The neck of an animated Tyrannosaurus is covered by two halves that meet at its middle plane. This is the left half. It must look like wrinkled hide and stay closed while head and neck move.

Datum: the neck's nodding axis. Sizes run along the sloping line of the back and square to it.

- The trunk's edge lies on a sphere of 292 mm radius about the datum.
- The head's edge lies on a spheroid centred 310 mm ahead and 106 mm up, with a radius of 165 mm across and 230 mm upward.
- The head meets that edge only from about 95 mm up. Below that lies the jaw, which turns with the head, swings 14° each way and at rest clears the edge by 3 mm.
- A padded hoop inside, 349 mm ahead, reaches 110 mm to the side.
- The head turns 20° each way about the spheroid's upright axis. The neck nods 10° each way.
- The head's drive has about 6 N m to spare for bending both halves.
- Sun, rain and daily shows.
- Make 30 a year.

Turning the head 20° moves its edge by about 128 × sin 20° = 44 mm at the side, where the skin is only some 150 mm long. So one side must stretch by about 30 % while the other closes up. Thick foam would have to be squashed on the closing side; a thin wall can fold.

I choose soft chloroprene rubber, which stands weather, pressed into knitted stretch cloth. The cloth resists tearing and still gives. The wall is 2.5 mm.

A wall that thin has no edge to glue, so a flange turns inward at both ends. The flanges follow the sphere and the spheroid and lie flat against the trunk and, down to the jaw, against the head. The hollow between them leaves the padded hoop free.

The jaw must swing, so the lower half of the front flange can't be glued to it. By itself that edge could lag up to 44 mm behind the jaw when the head turns, and the throat would gape. It would gape when the mouth shuts, too: the jaw's lower rim lies some 133 mm below its hinge and moves 133 × sin 14° = 32 mm forward, so the gap of 3 mm grows to 35 mm. A bow on the head could carry the edge along, but would leave those 35 mm open. So a strip of the stretch cloth, thinly coated with the same rubber and 100 mm wide, closes the throat: 10 mm of one edge is glued to the free flange of both halves, 10 mm of the other inside the jaw's rim. The 80 mm between them span even 44 + 35 = 79 mm, and are tucked inward at rest. The strip goes onto the flange first, and onto the rim while the jaw's skin is still 60 mm short of its place. I ask the jaw's designer to leave 10 mm inside the rim bare for the glue. The first neck must show that the strip folds inward again and doesn't hold back the jaw.

The half is open at the middle plane, so the mould parts there. But there the wall ends in a bare 2.5 mm edge, at the back and at the throat, too narrow to hold the two halves together by itself. So a strip of the stretch cloth, 30 mm wide, is glued inside across both seams: 15 mm of it to this half on the bench, and the other half is then pressed onto the rest. The wrinkles are moulded in. The force needed to stretch both halves with their strips must be measured, since 6 N m is little; softer rubber is the remedy.

CAD program (build123d, mm):

```python
"""Left neck skin.

The origin is on the floor under the tip of the snout: x runs toward the tail, z up, and left is -y.
The brief's datum, the neck's nodding axis, lies at x 792, z 1219.
From SPINE_ORIGIN, u runs down the sloping line of the back, 25 degrees below x, and w up, square to it.
"""

import cmath
import math
from bisect import bisect
from functools import cache
from itertools import accumulate, pairwise
from build123d import *

LEFT = -1
SPINE_ORIGIN, SPINE_SLOPE = (780, 0, 1264), 25
NECK_U, NECK_W = 30, -36
HEAD_U = -280
ROOM_FLATS = 20
NECK_ROOM = [(-460, 108, -105, 215), (-320, 100, -86, 205), (-260, 107, -98, 190), (-140, 114, -170, 150)]
NECK_WALL = 2.5  # the neck moves most: it is knitted stretch cloth in soft rubber
HEAD_BALL, NECK_BALL = (HEAD_U, 70, 165, 230), (NECK_U, NECK_W, 292, 292)  # u, w, radius across, radius along w
NECK_SKIN_END = -120
BAND_STEPS = 11
BAND = [step / BAND_STEPS for step in (0, 0.15, *range(1, BAND_STEPS), BAND_STEPS - 0.15)]  # the sections of one loft; close pairs lead it smoothly into the next
SKIN_TOLERANCE = 0.02  # the modelling tolerance of sculpted pieces
BODY_ROWS = [
    (490, 1668, 350, 1326, 116), (535, 1655, 400, 1318, 126), (580, 1630, 450, 1300, 133), (625, 1591, 490, 1262, 139),
    (666, 1553, 520, 1215, 146), (717, 1502, 550, 1150, 156), (768, 1453, 582, 1080, 172), (820, 1434, 622, 1010, 190),
    (880, 1428, 712, 920, 208), (950, 1421, 818, 842, 224), (1031, 1409, 913, 786, 234), (1138, 1383, 1050, 705, 236),
    (1247, 1357, 1200, 640, 232), (1357, 1318, 1310, 620, 224), (1470, 1255, 1400, 632, 210), (1570, 1180, 1480, 652, 190),
    (1703, 1064, 1592, 636, 162), (1815, 973, 1707, 620, 140), (1933, 893, 1825, 577, 122), (2054, 817, 1944, 538, 108),
    (2176, 740, 2080, 500, 97), (2300, 661, 2215, 456, 85), (2426, 587, 2350, 412, 73), (2554, 512, 2490, 364, 62),
    (2683, 441, 2630, 319, 52), (2814, 376, 2770, 277, 42), (2947, 303, 2915, 232, 31), (2998, 268, 2976, 212, 25),
    (3010, 244, 2998, 212, 15), (3009, 228, 3006, 221, 3)]
BODY_SWELLS = [
    (895, 1135, 190, 165, 0, 42),  # rib cage
    (790, 1300, 165, 115, 25, 56),  # shoulder
    (1520, 1000, 290, 190, -15, 42), (1310, 1170, 360, 170, -10, 30),  # hip
    (1680, 800, 190, 110, -15, 10), (492, 1490, 34, 80, -10, 9),  # root of the tail, jowl
    (496, 1512, 18, 44, 0, -10)]  # hollow of the ear
BODY_FOLDS = [
    (5, 7, 9, (552, 1660, 505, 1490, 470, 1290), (668, 1560, 600, 1420, 560, 1230)),  # neck
    (5, 5, 9, (705, 1520, 630, 1410, 575, 1260), (800, 1440, 705, 1370, 620, 1280)),
    (1, 14, 13, (735, 1150, 860, 1000, 1070, 1095)), (1, 10, 12, (700, 1100, 830, 958, 990, 985)),  # under the ribs
    (1, 8, 12, (655, 1085, 780, 935, 940, 870)), (2, 4, 10, (800, 1110, 885, 1040, 1010, 1095), (830, 1120, 895, 1075, 975, 1115)),
    (4, 3, 10, (740, 1385, 785, 1345, 800, 1280), (835, 1400, 890, 1350, 905, 1280)), (1, 6, 11, (650, 1310, 750, 1378, 865, 1388)),  # shoulder
    (9, 4, 10, (680, 1060, 645, 1020, 615, 985), (950, 880, 925, 820, 900, 765)),  # across the chest
    (4, 4, 10, (1225, 740, 1195, 680, 1165, 625), (1380, 790, 1335, 700, 1290, 605)),  # groin
    (1, 4, 12, (1600, 730, 2200, 500, 2940, 255)),  # edge of the tail's underside
    (7, 4, 10, (870, 1390, 850, 1230, 815, 1050), (1120, 1350, 1080, 1220, 990, 1060)),  # ribs
    (8, 4, 10, (1190, 1370, 1180, 1290, 1150, 1170), (1600, 1160, 1590, 1080, 1560, 990)),  # back
    (3, 6, 10, (1530, 1010, 1590, 1030, 1670, 1070), (1480, 840, 1570, 880, 1690, 960)),  # behind the thigh
    (6, 4, 10, (1440, 790, 1390, 700, 1330, 625), (1750, 980, 1720, 800, 1640, 640)),
    (27, 3, 10, (1850, 960, 1815, 770, 1725, 600), (2965, 305, 2955, 255, 2928, 215))]  # tail
SPINE = Location(SPINE_ORIGIN, (0, SPINE_SLOPE, 0))


def fair(rows, pitch):
    """Rows in bands, on curves that pass through the given ones and never overshoot them."""
    steps = [math.hypot(max(math.dist(a[:2], b[:2]), math.dist(a[2:4], b[2:4])), b[4] - a[4]) for a, b in pairwise(rows)]
    rates = [[(v - u) / h for u, v in zip(a, b)] for (a, b), h in zip(pairwise(rows), steps)]
    slopes = [rates[0], *([2 * p * q / (p + q) if p * q > 0 else 0 for p, q in zip(a, b)] for a, b in pairwise(rates)), rates[-1]]
    run = [0, *accumulate(steps)]
    count, out = max(round(run[-1] / pitch / BAND_STEPS), 1), []
    for i in [*(band + share for band in range(count) for share in BAND), count]:
        k = min(bisect(run, run[-1] * i / count), len(steps)) - 1
        h = steps[k]
        t = (run[-1] * i / count - run[k]) / h
        out.append([(1 + 2 * t) * (1 - t) ** 2 * a + t * (1 - t) ** 2 * h * p + t * t * (3 - 2 * t) * b + t * t * (t - 1) * h * q
                    for a, b, p, q in zip(rows[k], rows[k + 1], slopes[k], slopes[k + 1])])
    return out


def relief(swells=(), folds=()):
    """How far the skin stands off its plain body at x, z. The folds of a family wander a little, as carved ones do."""
    grooves = []
    for count, depth, width, *curves in folds:
        for k in range(count):
            share = [(k + 0.22 * math.sin(2.4 * k + 1.9 * (i // 2))) / max(count - 1, 1) for i in range(6)]
            c = [a + (b - a) * s for a, b, s in zip(curves[0], curves[-1], share)]
            start, middle, end = complex(*c[:2]), complex(*c[2:4]), complex(*c[4:])
            line = [start * (1 - t) * (1 - 2 * t) + middle * 4 * t * (1 - t) + end * t * (2 * t - 1) for t in (i / 12 for i in range(13))]
            xs, zs = [p.real for p in line], [p.imag for p in line]
            grooves.append((min(xs) - 3 * width, max(xs) + 3 * width, min(zs) - 3 * width, max(zs) + 3 * width, line, depth, width))

    def height(x, z):
        here, total = complex(x, z), 0
        for sx, sz, length, high, slope, rise in swells:
            off = (here - complex(sx, sz)) * cmath.rect(1, -math.radians(slope))
            total += rise * max(1 - (off.real / length) ** 2 - (off.imag / high) ** 2, 0) ** 2
        for x0, x1, z0, z1, line, depth, width in grooves:
            if x0 < x < x1 and z0 < z < z1:
                feet = [min(max(((here - a) / (b - a)).real, 0), 1) for a, b in pairwise(line)]
                away, along = min((abs(a + (b - a) * t - here), (i + t) / 12) for i, ((a, b), t) in enumerate(zip(pairwise(line), feet)))
                total -= depth * (1 - (2 * along - 1) ** 4) * math.exp(-(away / width) ** 2)
        return total
    return height


def closed_loft(rings):
    """Lofts, band by band, rings that are open at the belly, and so can't twist round a bend; then shuts that strip and both ends."""
    curves = [Edge.make_spline(ring, [(ring[1] - ring[-1]) / 2, (ring[0] - ring[-2]) / 2], parameters=list(range(len(ring))), scale=False) for ring in rings]
    faces = [Face(Wire([curves[k], Edge.make_line(rings[k][-1], rings[k][0])])) for k in (0, -1)]
    for first, last in pairwise(range(0, len(rings), len(BAND))):
        band = Shell.make_loft([Wire([curve]) for curve in curves[first:last + 1]]).face()
        rims = [min(band.edges(), key=lambda e: (e @ 0 + e @ 1 - rings[first][k] - rings[last][k]).length) for k in (0, -1)]
        faces += [band, Face.make_surface_from_curves(*(rim if rim.is_forward else rim.reversed() for rim in rims))]
    return Solid(Shell(faces))


def sculpt(rows, height=None, pitch=7, points=40, full=(2.2, 2.2), widest=0.5, span=(-math.inf, math.inf)):
    """A lofted body, alike on both sides of y = 0. full: 2 is an ellipse and 4 nearly square, toward back and belly;
    widest: where the widest line lies between them; span: the stretch of x that is wanted."""
    rows, sections, n = fair(rows, pitch), [], len(BAND)
    wanted = [k for k, row in enumerate(rows) if span[0] <= (row[0] + row[2]) / 2 <= span[1]]
    for x0, z0, x1, z1, half in rows[n * (wanted[0] // n):n * math.ceil(wanted[-1] / n) + 1]:
        depth = math.hypot(x1 - x0, z1 - z0)
        dx, dz, fine = (x1 - x0) / depth, (z1 - z0) / depth, []
        for k in range(601):
            cos, sin = math.cos(k * math.pi / 600), math.sin(k * math.pi / 600)
            power, reach = (full[0], widest) if cos > 0 else (full[1], 1 - widest)
            r = (abs(cos) ** power + abs(sin) ** power) ** (-1 / power)
            fine.append(complex(depth * (widest - reach * r * cos), half * r * sin))
        run, side = [0, *accumulate(abs(b - a) for a, b in pairwise(fine))], []
        for k in range(points):
            s = run[-1] * (k + 0.5) / points
            i = bisect(run, s) - 1
            way = (fine[i + 1] - fine[i]) / (run[i + 1] - run[i])
            p = fine[i] + way * (s - run[i])
            if height:
                p += 1j * way * height(x0 + dx * p.real, z0 + dz * p.real)
            side.append((x0 + dx * p.real, p.imag, z0 + dz * p.real))
        ring = side[::-1] + [(x, -y, z) for x, y, z in side]
        sections.append([Vector(p) for p in ring])
    return closed_loft(sections)


@cache
def body_form(start, end, points, under=0):
    height = relief(BODY_SWELLS, BODY_FOLDS)
    return sculpt(BODY_ROWS, lambda x, z: height(x, z) - under, 8.5, points, full=(2.1, 2.2), span=(start, end))


def zone(x=(-500, 3500), y=(-600, 600), z=(-600, 2000)):
    return Solid.make_box(x[1] - x[0], y[1] - y[0], z[1] - z[0], Plane((x[0], y[0], z[0])))


def beyond(y, side):
    """All that lies on that side of a plane across y."""
    return zone(y=sorted((y, side * 600)))


def ball(u, w, across, up, gap=0):
    """What the seam beside a joint lies on, about the spine's origin."""
    with BuildPart() as part:
        with BuildSketch(Plane.YZ.offset(u)), Locations((0, w)):
            Circle(across + gap) if across == up else Ellipse(across + gap, up + gap)
            Rectangle(2 * across, 3 * up, align=(Align.MIN, Align.CENTER), mode=Mode.INTERSECT)
        revolve(axis=Axis((u, 0, 0), (0, 0, 1)))
    return part.part


def room(rows, corner=None):
    """A hollow along x with flat facets, arched at top and bottom unless it has a corner radius. Here it opens the way through both flanges."""
    spokes = [cmath.rect(1 / math.cos(math.pi / ROOM_FLATS), (2 * k + 1) * math.pi / ROOM_FLATS) for k in range(ROOM_FLATS)]
    rings = []
    for x, half, bottom, top in rows:
        r = corner or half
        rings.append([(x, r * s.real + math.copysign(half - r, s.real), r * s.imag + (top - r if s.imag > 0 else bottom + r)) for s in spokes])
    flats = [[a[k - 1], a[k], b[k], b[k - 1]] for a, b in pairwise(rings) for k in range(ROOM_FLATS)]
    return Solid(Shell([Face(Wire.make_polygon(corners)) for corners in (rings[0][::-1], *flats, rings[-1])]))


@cache
def neck_form():
    return body_form(0, 760, 56) & SPINE * (ball(*HEAD_BALL) + zone(x=(HEAD_U - 10, NECK_SKIN_END)))


@cache
def neck_room():
    """It leaves a thin wall, with a flange turned in at each end to take the glue."""
    between = ball(*HEAD_BALL, -NECK_WALL) + zone(x=(HEAD_U - 10, NECK_SKIN_END)) - ball(*NECK_BALL, NECK_WALL)
    return (body_form(0, 760, 56, NECK_WALL) & SPINE * between) + SPINE * (room(NECK_ROOM) + ball(*NECK_BALL))


side = LEFT
form = neck_form()
hollow = neck_room()
half = beyond(0, side)  # strips of stretch cloth, not drawn, back the seams here and close the throat

with BuildPart() as part:
    add(form)
    if half:
        add(half, mode=Mode.INTERSECT, clean=False)
    add(hollow, mode=Mode.SUBTRACT, clean=False)
for element in (*part.faces(), *part.edges(), *part.vertices()):
    element.wrapped.TShape().Tolerance(SKIN_TOLERANCE)

result = part.part
```
